- Carries the 230 V charging inlet under the side of an electric airport dolly, and the vehicle's earth point.
- Datum: the inlet's axis, which is level and points outward.
- A steel chassis tube, 40 mm wide, runs above the axis and parallel to it, with its underside at 127 mm.
- Inlet: body 44 mm in diameter, flange 75 mm square, four M5 screws at ±30 mm both ways. They pass through into the back box.
- The back box seals against the rear. It is 84 mm wide and reaches from 42 mm below the axis to 100 mm above. Its walls are 3 mm thick, with the corners cut off by 3 mm inside and out.
- The M6 earth screw sits inside the box, 80 mm above the axis, and needs a sound metal path to the chassis.
- People pull the plug with up to 200 N.
- Spray from the wheels. 25 a year.

One upright plate can be panel, hanger and earth path together. It is 6 mm S235, laser-cut and welded to the tube, so the earth current needs no second bolted joint on its way to the chassis.

The back box sets the outline: 84 mm wide from 42 mm below the axis to 100 mm above, to put metal behind the seal. Above that the sides draw in to the tube's 40 mm. The two lower corners are cut off by 3 mm, as the box's are, so the plate backs the whole rim. With 6 mm cut off, 2.1 mm of the rim's 4.2 mm would hang over there and spray could get in.

That neck is the weakest section. A 200 N pull at 127 mm gives 25 Nm on 240 mm³, or 106 MPa, under half the yield. A 3 mm plate would see four times that and bend.

The thickness also gives the M6 earth screw six turns of thread. A 46 mm hole clears the inlet's body by 1 mm all round, and four 5.5 mm holes pass its screws.

The model, in OpenSCAD:

```openscad
// Inlet bracket, drawn lying flat. The origin is on the inlet's axis, at half the plate's thickness; y points up and z outward.

$fn = 96;

BOTH = [1, -1];
CLEAR_5 = 5.5;  // clearance hole, ISO 273
FRAME_TOP = 397;
SMALL_TUBE = [40, 80, 3];
MEMBER_Y = 560;
INLET_AT = [-830, MEMBER_Y, 190];
INLET_HOLE = 46;
INLET_SCREWS = [for (sx = BOTH, sy = BOTH) [sx * 30, sy * 30]];
EARTH_Z = 80;
EARTH_HOLE = 6;
INLET_HALF = 42;
INLET_TOP = 100;
INLET_CHAMFER = 3;
PLATE_T = 6;

module holes(d, points) {
    for (p = points)
        translate(p) circle(d = d);
}

// A flat outline, t thick about its plane.
module plate(t) {
    linear_extrude(height = t, center = true) children();
}

function symmetric(half) = concat(
    half,
    [for (i = [len(half) - 1 : -1 : 0]) [-half[i][0], half[i][1]]]
);

plate(PLATE_T)
    difference() {
        // The lower corners are cut off as the back box's are, to back its seal
        polygon(symmetric([
            [INLET_HALF - INLET_CHAMFER, -INLET_HALF],
            [INLET_HALF, -INLET_HALF + INLET_CHAMFER],
            [INLET_HALF, INLET_TOP],
            [SMALL_TUBE[0] / 2, FRAME_TOP - SMALL_TUBE[1] - INLET_AT[2]]
        ]));
        holes(INLET_HOLE, [[0, 0]]);
        holes(CLEAR_5, INLET_SCREWS);
        holes(EARTH_HOLE, [[0, EARTH_Z]]);
    }
```
